Four of these contacts carry a motor's three phases and its earth through a plastic socket: 5.7 A continuous, 17.7 A at peak.

Heights count from the metal flat that the socket stands on. The plug's spring contacts accept a flat tab 2.2 mm wide and 0.6 mm thick and need it up to 9.8 mm. The plastic is moulded round the contact between 3.6 and 5.6 mm; the earth contact is set 0.5 mm higher in it than the others. Below that is an open space where a 0.5 mm² lead is soldered on by hand; stay at least 1.5 mm above the flat.

Users push the plug on and pull it off, and the contact must not move in the plastic. It has to stay bright for years in a workshop. 120,000 a year.

The plug fixes width and thickness, so what remains is grip, entry and tail. I blank the blade from 0.6 mm brass C260 strip, plate it with 2 µm of nickel and gild it. Gold keeps the contact face from tarnishing, and the nickel keeps the brass's zinc and copper from creeping up through the gold.

A notch 0.35 mm deep on each edge, centred at 4.6 mm, lies in the middle of the moulded zone; on the earth contact it sits 0.5 mm higher, with all but its top 0.1 mm in the plastic. The plastic fills both notches and locks the blade against push and pull. The neck between them is 1.5 x 0.6 = 0.9 mm², which gives 6.3 A/mm² at the continuous current.

Above the plastic the edges run straight, then narrow over the last 0.7 mm to a rounded tip that leads into the spring contact. The tail reaches down to 1.8 mm. That leaves 1.8 mm of free tail for the solder joint, or 1.3 mm on the earth contact, and at least 1.8 mm to the metal below.

The model, in CadQuery:

```python
"""Power blade, drawn lying down: Y is the height above the metal flat, and Z runs through the thickness. The earth contact sits 0.5 mm higher than drawn."""

import cadquery as cq

POWER_FLOOR = 5.6
POWER_HOLLOW_H = 3.6
BLADE_W = 2.2
BLADE_T = 0.6
BLADE_Z = (1.8, 9.8)


def blade_outline():
    """Tail, two notches that the plastic grips, and a pointed tip."""
    half, (foot, tip), grip = BLADE_W / 2, BLADE_Z, (POWER_HOLLOW_H + POWER_FLOOR) / 2
    side = [(half, foot), (half, grip - 0.6), (half - 0.35, grip - 0.25), (half - 0.35, grip + 0.25), (half, grip + 0.6), (half, tip - 0.7), (half - 0.4, tip)]
    return side + [(-x, y) for x, y in reversed(side)]


blade = (
    cq.Workplane("XY")
    .polyline(blade_outline())
    .close()
    .extrude(BLADE_T)
    .edges("|Z")
    .edges("<Y or >Y")
    .fillet(0.3)
)

result = blade
```
